This rib stands in a drone's wing where a motor boom hangs below, with its faces at y = 443 and 446. Positions are x forward and z up from the chord plane, in mm.
- Wing section here: nose x = 183, tail x = -170, crest at x = 81 with z = 26 above and -14 below. A tape laps the skins' inside for 12 at the nose.
- A wing tube's sleeve, 21.15 across, ends here at x = 62, z = 5. It presses with up to 112 N.
- The spar web, 3 thick, crosses at x = 80.8, swept 23.6°, and is half-lapped at z = 5, with the rib's half above. Caps of 8 x 1 lie on its edges.
- Two boom plates, 16 wide, pass through at x = 106 and -85, from z = -4 to -2. The front one lifts with 55 N.
- Cable ducts: 22.5 x 11 at x = 30 and 16 x 8 at x = 2, both at z = 3.
- Once the wing is closed, rigid foam is poured against the inboard face, while waxed bars fill the cable ducts. The bay outboard stays open for the motor's leads.
- One for each wing, 300 a year.

So many things cross this rib that the question is where wood remains. Between the spar and the sleeve it stays whole, because bending passes there from one to the other: 5.7 mm at the narrowest. Ahead of the front boom plate it has no window either.

Plywood of 3 mm is enough. The sleeve's 112 N presses on 21 x 3 mm with under 2 MPa, and the boom plate's 55 N on 16 x 3 mm with about 1.1 MPa. It bonds well to skins, sleeve and plates, and a laser cuts all the openings in one pass.

A laser cuts square, but the spar crosses at a slant. Its slot is therefore 4.8 mm wide for a 3 mm web, and adhesive fills the corners. That also lets the same rib, turned over, fit the other wing. The nose stops 14 mm short to clear the tape.

The rib has to hold back the foam, which would otherwise block the leads' way in the boom's bay. That is why it has no window: one of 34 x 13 mm would save under 1 g and let the foam through. The foam would also run through the 14 mm gap at the nose and through the thin gap at the tail, where the rib ends about 28 mm short. Before the upper skin goes on, a plug of soft closed-cell foam is therefore glued into each gap. It fills the gap's whole length fore and aft, and is 10 mm thick along the span and 2 mm too high, so that the skin squeezes it tight.

The model, in FreeCAD:

```python
"""Inner boom rib. x and z are as in the wing; y = 0 is the middle of its thickness, at y = 444.5 in the wing."""

import math

import FreeCAD as App
import Part
from FreeCAD import Vector

UP, DOWN = 1, -1
GLUE = 0.1  # bond line
FIT = 0.14  # frames and ribs stand this far inside the skin
PLY = 3  # plywood of frames and ribs
SEAM_Y, TIP_Y = 195, 1004
ROOT_LINE = (SEAM_Y, 315, -105, 190, 32, 0, 0.5, 0.2, 190, 17, 0, 0.5, 1.6)
TIP_LINE = (TIP_Y, -110, -312, -164, 13.5, 0, 0.5, 0.05, -164, 7.5, 0, 0.5, 1.6)
ROOT_FILLET = 48  # the trailing edge curves back by this much from the elevon to the seam
SEAM_LAP = 12
ELEVON_Y = 498
BOOM_SCREW_X = (106, -85)
HARDPOINT, HARDPOINT_Z = (16, 60, 2), -4  # it passes through both boom ribs
FRONT_JOINER = (62, 5, 20, 443)
SLEEVE_PLAY, SLEEVE_WALL = 0.15, 0.5  # the sleeves of every body and wing cure on the mandrels of one master jig, so that wings interchange
POWER_PLUG = (30, (22.5, 16, 11))  # XT90
SIGNAL_PLUG = (2, (16, 16, 8))  # six-pin MPX
PLUG_Z = 3
RIB_Y = FRONT_JOINER[3]  # no window, and soft plugs at nose and tail: it holds back the foam
SPAR_LAP_Z, CAP = 5, (8, 1)
SPAR_SWEEP = math.degrees(math.atan2(ROOT_LINE[3] - TIP_LINE[3], TIP_Y - SEAM_Y))


def wing_line(y):
    """The wing's section: straight from root to tip, but for the fillet of the trailing edge."""
    line = [a + (b - a) * (y - SEAM_Y) / (TIP_Y - SEAM_Y) for a, b in zip(ROOT_LINE, TIP_LINE)]
    line[2] -= ROOT_FILLET * (max(ELEVON_Y - y, 0) / (ELEVON_Y - SEAM_Y)) ** 2
    return line


def half_line(line, side):
    """Nose, tail, crest, height, fullness, tail height and tail slope of the back or the belly."""
    return *line[1:3], *(line[3:8] if side == UP else line[8:13])


def rise(x, nose, tail, crest, height, full, end, slope):
    """Height of a half section: an elliptic nose, a reflexed run aft, and a rounded trailing edge."""
    if x > crest:
        s = min((x - crest) / (nose - crest), 1)
        return height * math.sqrt(1 - s * s) * (1 + full * s * s)
    run, edge = (crest - x) / (crest - tail), min(max((x - tail) / (end + 1), 0), 1)
    return (end + (height - end) * (1 - (3 - slope) * run**2 + (2 - slope) * run**3)) * math.sqrt(edge * (2 - edge))


def skin_z(x, y, side, out=0.0):
    """z of the skin's inner face over (x, y), or of a face that lies further out by `out`."""
    at = lambda x, y: rise(x, *half_line(wing_line(y), side))
    lean = math.hypot(1, at(x + 0.5, y) - at(x - 0.5, y), at(x, y + 0.5) - at(x, y - 0.5)) if out else 1
    return side * (GLUE + at(x, y) + out * lean)


def steps(first, last, count):
    return [first + (last - first) * k / count for k in range(count + 1)]


def room(points, side, fit=FIT):
    """How far up or down a piece may reach over all these (x, y)."""
    return min((skin_z(x, y, side, -fit) for x, y in points), key=lambda z: z * side)


def rib_outline(y, short):
    """The wing's section for a rib whose inboard face is at y."""
    at = lambda x: [(x, y), (x, y + PLY)]
    nose = wing_line(y + PLY)[1] - short
    tail = next(x for x in range(round(wing_line(y)[2]), 0) if room(at(x), UP) - room(at(x), DOWN) > 4.5)
    xs = [tail + (nose + 3 - tail) * math.cos(a) for a in steps(math.acos(1 - 3 / (nose + 3 - tail)), math.pi / 2, 20)]
    back, belly = ([Vector(x, 0, room(at(x), side)) for x in xs] for side in (UP, DOWN))
    back_curve, belly_curve = Part.BSplineCurve(), Part.BSplineCurve()
    back_curve.interpolate(back)
    belly_curve.interpolate(belly)
    return Part.Face(Part.Wire([
        back_curve.toShape(),
        Part.LineSegment(back[-1], belly[-1]).toShape(),
        belly_curve.toShape(),
        Part.LineSegment(belly[0], back[0]).toShape(),
    ]))


def slot(x, z, width, height):
    """A cutter through the rib, centred on (x, z)."""
    return Part.makeBox(width, 2 * PLY, height, Vector(x - width / 2, -PLY, z - height / 2))


def sleeve_d(joiner):
    return joiner[2] + SLEEVE_PLAY + 2 * SLEEVE_WALL


def plug_holes(play):
    """For the root connectors. In the wing they run straight on to the boom, as the leads' ducts."""
    return [slot(x, PLUG_Z, size[0] + 2 * play, size[2] + 2 * play) for x, size in (POWER_PLUG, SIGNAL_PLUG)]


def skew_slot(width):
    """The notch that a piece of this width needs where it crosses a rib at the spar's sweep."""
    return width / math.cos(math.radians(SPAR_SWEEP)) + PLY * math.tan(math.radians(SPAR_SWEEP)) + 2 * GLUE


def boom_rib(y):
    spar_x = wing_line(y + PLY / 2)[3]
    outline = rib_outline(y, SEAM_LAP + 2)
    half = outline.extrude(Vector(0, PLY / 2, 0))
    rib = half.fuse(half.translated(Vector(0, -PLY / 2, 0))).removeSplitter()

    cutters = [slot(spar_x, SPAR_LAP_Z - 40 / 2, skew_slot(PLY), 40)]
    for side in (UP, DOWN):
        cap_z = skin_z(spar_x, y + PLY / 2, side, -FIT)
        cutters.append(slot(spar_x, cap_z, skew_slot(CAP[0]), 2 * (CAP[1] + GLUE)))
    for x in BOOM_SCREW_X:
        cutters.append(slot(x, HARDPOINT_Z + HARDPOINT[2] / 2, HARDPOINT[0] + 4 * GLUE, HARDPOINT[2] + 2 * GLUE))
    cutters += plug_holes(2 * GLUE)
    x, z = FRONT_JOINER[:2]
    cutters.append(Part.makeCylinder(sleeve_d(FRONT_JOINER) / 2 + GLUE, 2 * PLY, Vector(x, -PLY, z), Vector(0, 1, 0)))
    for cutter in cutters:
        rib = rib.cut(cutter)
    return rib


result = boom_rib(RIB_Y)
Part.show(result)
```
